Each wheel of the sweeper gets a cover that hides the bolts and comes off by hand, without tools.

Datum: the outer face of the rim's flange, 176 mm in diameter. Inside the rim runs a bead of 71.5 mm inner radius, whose far edge lies 18 mm behind the datum. It is the only place to hold on to. The front axle's end stands 7 mm proud of the datum at the centre. The tyre's wall rises close outside the flange and bulges 11 mm proud. The body's arches stand 18 mm proud, and the cover should stay inside them.

A bright trim, 1.5 mm thick and 15 mm wide, is glued to the face: a closed band with four lobes. Expect sun, stones and hosing. Four per machine, 400 a year. Tooling must stay simple.

Spring clips and a clean face in one piece point to injection moulding, and 400 a year can carry a small tool. ASA keeps its colour in the sun.

The cover is a 172 mm dish, 13 mm deep, with a 3 mm face and a 2.5 mm rim. Its inside therefore clears the axle's end by 3 mm.

Four clips reach to the bead and centre the cover. They are flat and the bead is round: their middles stand 0.2 mm off it, and their edges just touch. Their barbs hook 1.2 mm behind it in the middle and 1.4 mm at the edges. Each clip is 2.7 mm thick at its root, where the window trims it, and about 29 mm long, so snapping in strains it by 3 × 2.7 × 1.4 / (2 × 29²) = 0.7%, which ASA stands repeatedly. The backs of the barbs slope, so a firm pull releases them.

The rim gives nothing to pull by: the tyre's wall hides all but 2 mm of the cover's depth, and fingers reach only its rounded edge. So the face has two finger holes of 24 mm, 29 mm to either side of the centre and in line with the gaps between the trim's lobes. They leave 3 mm of face beside the trim's groove, and a finger has 29 mm of room behind the face before it meets the hub. The wheel's bolts lie in line with the lobes, so they stay hidden from straight ahead. Their heads lie about 15 mm beside the holes and 33 mm behind the face, so from more than about 25° aslant part of one can show.

Windows in the face above the clips let pins of the mould form the barbs without slides. A 1 mm deep groove with 0.3 mm of play locates the trim. The rim has 2° of draft.

CAD program (CadQuery, mm):

```python
"""Wheel cover. z = 0 lies on the rim's flange."""

import math
import cadquery as cq


def sin(a):
    return math.sin(math.radians(a))


def cos(a):
    return math.cos(math.radians(a))


def tan(a):
    return math.tan(math.radians(a))


def outline(points):
    """A polygon; a point may carry its own corner radius."""
    flat = [p[:2] for p in points]
    sketch = cq.Sketch().polygon([*flat, flat[0]])
    for p in points:
        if len(p) > 2:
            corner = cq.selectors.NearestToPointSelector((p[0], p[1], 0))
            sketch = sketch.reset().vertices(corner).fillet(p[2])
    return sketch.reset()


def shifted(points, moves):
    """The corners of an anticlockwise polygon after each side has moved outward by its own amount."""
    lines = []
    for a, b, move in zip(points, points[1:] + points[:1], moves):
        length = math.hypot(b[0] - a[0], b[1] - a[1])
        nx, ny = (b[1] - a[1]) / length, (a[0] - b[0]) / length
        lines.append((nx, ny, nx * a[0] + ny * a[1] + move))
    return [((c * e - b * f) / (a * e - b * d), (a * f - c * d) / (a * e - b * d)) for (a, b, c), (d, e, f) in zip(lines[-1:] + lines[:-1], lines)]


def mirrored(half):
    """A symmetric outline from its right half."""
    return outline([*half, *((-p[0], *p[1:]) for p in reversed(half))])


RIM_D = 152
RIM_HALF = 44
COVER_D = 172
COVER_DEPTH = 13
TRIM_LOBE, TRIM_WIDTH = ((58, 0, 9), (80, 35, 17), (35, 80, 17)), 15
FINGER_HOLE, FINGER_X = 24, 29  # two holes to pull the cover off by: diameter, and distance from the centre


def turned(profile):
    """A round piece from its (radius, z) outline."""
    return cq.Workplane("XZ").placeSketch(outline(profile)).revolve(360, (0, 0, 0), (0, 1, 0))


def trim_outline(grow=0):
    points = [(x * cos(a) - y * sin(a), x * sin(a) + y * cos(a), r) for a in range(0, 360, 90) for x, y, r in TRIM_LOBE]
    moved = shifted([p[:2] for p in points], [grow] * len(points))
    return outline([(*m, max(p[2] + (-grow if k % 3 == 0 else grow), 3)) for k, (m, p) in enumerate(zip(moved, points))])


RIM_BEAD = (RIM_D / 2 - 4.5, RIM_HALF - 18, RIM_HALF - 12)  # radius and span of the bead that the cover's clips catch
CLIP_R, CLIP_CATCH, CLIP_WIDTH, COVER_WALL = RIM_BEAD[0] - 0.2, RIM_BEAD[1] - RIM_HALF - 0.1, 12, 3
BARB_R, BARB_Z = CLIP_R + 1.4, CLIP_CATCH - 1.2  # the barb's crest; the clips centre the cover in the bead, and the barbs' sloping backs let a firm pull release it


def clip_ring(section):
    """Four prisms of a (radius, z) section under the lobes of the trim, narrowing toward the rim."""
    half = CLIP_WIDTH / 2
    taper = mirrored([(half - 40 * tan(1.5), COVER_DEPTH - 39), (half, COVER_DEPTH + 1)])
    one = (
        cq.Workplane("XZ")
        .placeSketch(outline(section))
        .extrude(half + 1, both=True)
        .intersect(cq.Workplane("YZ").placeSketch(taper).extrude(COVER_D))
    )
    return cq.Workplane("XY").newObject([one.rotate((0, 0, 0), (0, 0, 1), a).val() for a in range(45, 360, 90)])


def clip_windows():
    return clip_ring([(CLIP_R, CLIP_CATCH), (BARB_R, BARB_Z), (CLIP_R + 2, BARB_Z), (CLIP_R + 3.5, COVER_DEPTH + 1), (CLIP_R - 0.5, COVER_DEPTH + 1)])


def trim_groove():
    floor = cq.Workplane("XY", origin=(0, 0, COVER_DEPTH - 1))
    inner = floor.placeSketch(trim_outline(-TRIM_WIDTH - 0.3)).extrude(2)
    return floor.placeSketch(trim_outline(0.3)).extrude(2).cut(inner)


r, draft, inside = COVER_D / 2, COVER_DEPTH * tan(2), COVER_DEPTH - COVER_WALL
finger_holes = (
    cq.Workplane("XY")
    .pushPoints([(-FINGER_X, 0), (FINGER_X, 0)])
    .circle(FINGER_HOLE / 2)
    .extrude(COVER_DEPTH + 1)
)
cover = (
    turned([(0, COVER_DEPTH), (r - draft, COVER_DEPTH, 2.5), (r, 0), (r - 2.5, 0), (r - 2.5 - draft, inside, 1), (0, inside)])
    .union(clip_ring([(CLIP_R - 3.2, inside + 1), (CLIP_R, inside + 1), (CLIP_R, CLIP_CATCH), (BARB_R, BARB_Z), (BARB_R - 0.02, BARB_Z - 1), (CLIP_R - 1, BARB_Z - 5), (CLIP_R - 2.2, BARB_Z - 5)]))
    .cut(clip_windows())
    .cut(trim_groove())
    .cut(finger_holes)
)

result = cover
```
